The back closes the underside of a bowed instrument's body and takes the soundpost's thrust, up to 125 N. Measured from the neck joint on the centre line, the ribs enclose a body 408 mm long, 190, 141 and 241 mm wide at upper bout, waist and lower bout, and 48 mm wide at the joint; their lower edges are flat from the tail to 64 mm from the joint, then rise 9.5 degrees toward the neck, and will be trimmed to whatever bend the back takes. The neck's heel, 49 mm wide, reaches 21 mm beyond the joint and stands on the back too, and the post stands 222 mm from the joint, 19.5 mm to the treble, on a 5 mm plate that spans the body, with cross bars at 90 and 318 mm. Rooms vary from 35 to 65 % humidity, and 12 are needed a year.

The plate and bars already spread the thrust and stiffen the back across its width, so the back itself can be thin: 2.5 mm of maple, varnished outside.

The ribs' edges are straight in side view apart from one change of slope. A flat board folded once therefore fits them, with no carving. I bend it hot to an inside radius of 80 mm. The outer fibres stretch by 1.25 / 81.25 = 1.5 %; at half the radius it would be about 3 %, which risks cracks.

The outline is flush with the ribs, so there is no overhang to shape. At the neck a half-oval tongue continues the sloping part and covers the foot of the heel, which gives that joint a second glued face.

The part in OpenSCAD (millimetres):

```openscad
// Back.

$fn = 360;

BODY_L = 408;
BODY_H = 56;
BACK_T = 2.5;
OUTLINE = [[17, 110, 40], [2.5, 86, 68], [2.5, 250, 14], [10, 91, -54], [10, 280, 8], [2.5, 58, 81], [2.5, 105, -21]];  // flat, radius, turn
FOLD_X = 64;
FOLD_ANGLE = 9.5;
FOLD_R = 80;
THROAT = [[-135.5, 18], [-133.7, 27], [-131.5, 34], [-127, 39], [-118, 41], [-80, 43.3], [-48, 45], [-34, 44], [-25.5, 38.5],
          [-22, 30], [-21, 20], [-20.5, 8]];  // the neck's underside in side view; its last x is the button's reach
SPINE_OUT = 2.5;  // the button's ellipse is centred so far from the neck joint, toward the tail
eps = 0.01;

function ahead(point, heading, distance) = point + distance * [cos(heading), sin(heading)];

// Points of an arc that leaves the point along the heading and turns by so many degrees
function arc(point, heading, radius, turn) =
    let (steps = ceil(abs(turn) * $fn / 360))
    [for (i = [0 : steps])
        let (part = turn * i / steps)
        ahead(point, heading + part / 2, 2 * radius * sin(abs(part) / 2))];

// The treble side from the point on, up to the neck joint at x = 0
function trace(point, heading, i = 0) =
    i == len(OUTLINE)
        ? [[0, point.y - point.x * tan(heading)]]
        : let (
              flat = OUTLINE[i][0],
              radius = OUTLINE[i][1],
              turn = OUTLINE[i][2],
              bend = arc(ahead(point, heading, flat), heading, radius, turn)
          )
          concat(bend, trace(bend[len(bend) - 1], heading + turn, i + 1));

// The treble half and its mirror image, with the button, as a tall block.
module back_plan() {
    half = concat([[BODY_L, 0]], trace([BODY_L, 0], 90));
    last = len(half) - 1;
    neck_y = half[last].y;

    translate([0, 0, -eps])
        linear_extrude(BODY_H + eps)
            union() {
                polygon(concat(half, [for (i = [last : -1 : 1]) [half[i].x, -half[i].y]]));

                // the button under the heel
                translate([SPINE_OUT, 0])
                    scale([SPINE_OUT - THROAT[len(THROAT) - 1].x, neck_y + 0.5])
                        circle(r = 1);
            }
}

// The point of the fold at this radius, so many degrees from its flat end.
function on_fold(radius, angle) =
    let (outer = FOLD_R + BACK_T)
    ahead([FOLD_X + outer * tan(FOLD_ANGLE / 2), outer], -90 - angle, radius);

module folded_sheet() {
    inner_fold = FOLD_X + BACK_T * tan(FOLD_ANGLE / 2);
    steps = ceil(FOLD_ANGLE * $fn / 360);

    rotate([90, 0, 0])
        linear_extrude(BODY_L, center = true)
            polygon(concat(
                [[BODY_L + 10, 0]],
                [for (i = [0 : steps]) on_fold(FOLD_R + BACK_T, FOLD_ANGLE * i / steps)],
                [
                    [-40, (FOLD_X + 40) * tan(FOLD_ANGLE)],
                    [-40, BACK_T + (inner_fold + 40) * tan(FOLD_ANGLE)]
                ],
                [for (i = [steps : -1 : 0]) on_fold(FOLD_R, FOLD_ANGLE * i / steps)],
                [[BODY_L + 10, BACK_T]]
            ));
}

// Folded hot toward the neck. The blank is two maple halves joined along the middle; drawn as one
module back() {
    intersection() {
        back_plan();
        folded_sheet();
    }
}

back();
```
